Two of these hold one axle of a track's return roller above the track frame, one on each frame plate. Datum: the axle's centre.

The frame plate is 7.94 mm thick, and its straight top edge lies 129 mm below the datum. The axle's end is 20 mm in diameter. A nut clamps the bracket between the axle's shoulder and a spacer, both 25.4 mm across. The two brackets' holes must line up.

The track's guide horns run in the plane of the bracket. Their tips pass round the axle at a radius of 23 mm; forward of it they descend at 22 degrees, rearward they run level.

When the robot reverses at full torque, the track presses each bracket down with 1.4 kN. Stones and mud get everywhere. 120 a year, please.

The bracket continues the frame plate upward, so it is cut from the same 7.94 mm S355 and welded edge to edge.

The eye comes first. A radius of 14 mm gives the 25.4 mm spacer a full seat and keeps 9 mm from the horns. Below it the outline widens to 52 mm, then to 124 mm at the frame, which gives the weld length and a broad foot against fore-and-aft pull.

Two windows leave three legs, 12 to 15 mm wide, and take out about 0.2 kg. The legs' section is still over 300 mm², so 1.4 kN gives under 5 MPa. The windows' corners have a radius of 4.

The 20.5 mm hole is cut with the outline. For welding, a jig holds the bracket by a pin through this hole, placed from the frame plate's own holes, so that both brackets line up. The axle's 0.5 mm of play takes up what the weld still pulls.

CAD program (build123d, mm):

```python
"""Roller bracket. The axle's centre lies at x = -824, y = 527; x points to the rear, y up."""

from functools import cache
from math import acos, atan2, cos, degrees, hypot, radians, sin
from build123d import *

FRAME_T = 7.94
FRAME_TOP = 398
ROLLER_Z = 527
PEAK_R, PEAK_SHOULDER = 14, (26, 12)  # behind its roller a peak draws in to an eye, which the track's horns clear by 9
BRACKET_X, BRACKET_HALF, BRACKET_BAR = -824, 62, 14
RETURN_HOLE = 20.5


def polar(centre, length, angle):
    return (centre[0] + length * cos(radians(angle)), centre[1] + length * sin(radians(angle)))


def tangent_angle(a, b):
    """Direction of the outward normal on the run from circle a to circle b, going anticlockwise."""
    return degrees(atan2(b[1] - a[1], b[0] - a[0]) - acos((a[2] - b[2]) / hypot(b[0] - a[0], b[1] - a[1]))) % 360


def peak(x, base, half):
    """A triangle that carries a return roller's axle."""
    neck, shoulder = PEAK_SHOULDER[0], ROLLER_Z - PEAK_SHOULDER[1]
    lean = tangent_angle((x + neck, shoulder, 0), (x, ROLLER_Z, PEAK_R))
    with BuildSketch() as outline:
        with BuildLine():
            Polyline(polar((x, ROLLER_Z), PEAK_R, 180 - lean), (x - neck, shoulder), (x - half, base), (x + half, base), (x + neck, shoulder), polar((x, ROLLER_Z), PEAK_R, lean))
            ThreePointArc(*(polar((x, ROLLER_Z), PEAK_R, a) for a in (lean, 90, 180 - lean)))
        make_face()
        with Locations((x, ROLLER_Z)):
            Circle(RETURN_HOLE / 2, mode=Mode.SUBTRACT)
    return outline.sketch


@cache
def make_roller_bracket():
    low, high = FRAME_TOP + BRACKET_BAR, ROLLER_Z - 42
    with BuildPart() as bracket:
        with BuildSketch():
            add(peak(BRACKET_X, FRAME_TOP, BRACKET_HALF))
            with BuildSketch(mode=Mode.SUBTRACT) as windows:
                for s in (-1, 1):
                    bar = BRACKET_X + s * BRACKET_BAR / 2
                    Polygon(*[(bar, low), (bar + s * 38, low), (bar + s * 13, high), (bar, high)][::s], align=None)
                fillet(windows.vertices(), 4)
        extrude(amount=FRAME_T)
    return bracket.part


result = make_roller_bracket()
```
